A camera on an underwater crawler needs a support that reaches inward from an upright post. The lamp on the opposite post uses the same support, turned round.

Take the post's inner face as zero, with heights above the ground. The post is a tube 20 mm deep, going outward from that face, and 40 mm wide fore and aft. Two 4.5 mm holes pass through it fore and aft, 5 and 15 mm outward of the face, at a height of 220 mm.

The camera's tilting bracket has a flat foot, 24 × 36 mm, that must sit at 229 mm. Its middle is 52 mm inward of the face. Two M4 screws with nuts hold it, 12.5 mm fore and aft of the middle.

Camera and bracket weigh about 0.5 kg, but the support should stand a 100 N knock at the foot. Sea water; 80 a year.

A channel bent from 2 mm stainless 304, open downward, gives a flat top for the bracket and two flanges for stiffness. It is 44 mm wide, so its flanges fit over the 40 mm post and two M4 screws can pass through both.

The top stops 1 mm short of the post, and the flanges run on past it to its outer face. They are 14 mm deep along the arm and deepen to 18 mm towards the post, because there they carry the load without the top. The weakest section is at the first bolt hole: 100 N × 57 mm on what is left of two strips 13 mm high gives 5,700 / 68 = 84 MPa.

The holes are 4.5 mm. Those near the bends are drilled after bending, which would otherwise pull them out of shape. The piece is symmetrical fore and aft, so turning it round suits the other post. Tumbling takes off the sharp edges before passivation.

CAD program (CadQuery, mm):

```python
"""Shelf. Its top is z = 0 and its free end x = 0; the flanges reach on to embrace the post."""

import cadquery as cq

FRAME_W = 330
POST_W = 20
POST_D = 40
POST_X = (FRAME_W + POST_W) / 2
POST_BOLTS_X, POST_BOLTS_Z = (-5, 5), (220, 191)
SHEET, SHEET_R = 2, 2
SHELF_Z, SHELF_IN, SHELF_DROP = 229, 100, 14
SHELF_EAR = 18  # the flanges deepen where they leave the web
SIGHT_X = 113
BRACKET_SCREWS_Y = (-12.5, 12.5)
CLEAR = {3: 3.4, 4: 4.5, 5: 5.5, 6: 6.6, 8: 9, 10: 11}  # clearance holes, ISO 273


def u_section(length, width, top, edge, t, r):
    """A bent channel, open downward, across y and z, that runs along x."""
    outer = (
        cq.Workplane("XY", origin=(0, 0, edge))
        .box(length, width, top - edge, centered=(False, True, False))
        .edges("|X and >Z")
        .fillet(r + t)
    )
    inner = (
        cq.Workplane("XY", origin=(0, 0, edge - t))
        .box(length, width - 2 * t, top - edge, centered=(False, True, False))
        .edges("|X and >Z")
        .fillet(r)
    )
    return outer.cut(inner)


SHELF_L, SHELF_W = POST_X + POST_W / 2 - SHELF_IN, POST_D + 2 * SHEET
SHELF_WEB = FRAME_W / 2 - SHELF_IN - 1
SHELF_BOLTS = [(POST_X - SHELF_IN + x, POST_BOLTS_Z[0] - SHELF_Z) for x in POST_BOLTS_X]
SHELF_HOLES = [(SIGHT_X - SHELF_IN, y) for y in BRACKET_SCREWS_Y]

bend = SHEET + SHEET_R
shelf = u_section(SHELF_L, SHELF_W, 0, -SHELF_EAR, SHEET, SHEET_R)
shelf = shelf.cut(
    cq.Workplane("XZ")
    .polyline([(0, -SHELF_EAR), (SHELF_WEB - 2, -SHELF_EAR), (SHELF_WEB - 8, -SHELF_DROP), (0, -SHELF_DROP)])
    .close()
    .extrude(SHELF_W, both=True)
)
shelf = shelf.cut(
    cq.Workplane("XY", origin=(SHELF_WEB, 0, -bend - 1))
    .box(SHELF_L, SHELF_W, SHELF_DROP, centered=(False, True, False))
)
shelf = shelf.cut(
    cq.Workplane("XZ").pushPoints(SHELF_BOLTS).circle(CLEAR[4] / 2).extrude(SHELF_W, both=True)
)
shelf = shelf.cut(
    cq.Workplane("XY").pushPoints(SHELF_HOLES).circle(CLEAR[4] / 2).extrude(SHELF_EAR, both=True)
)

result = shelf
```
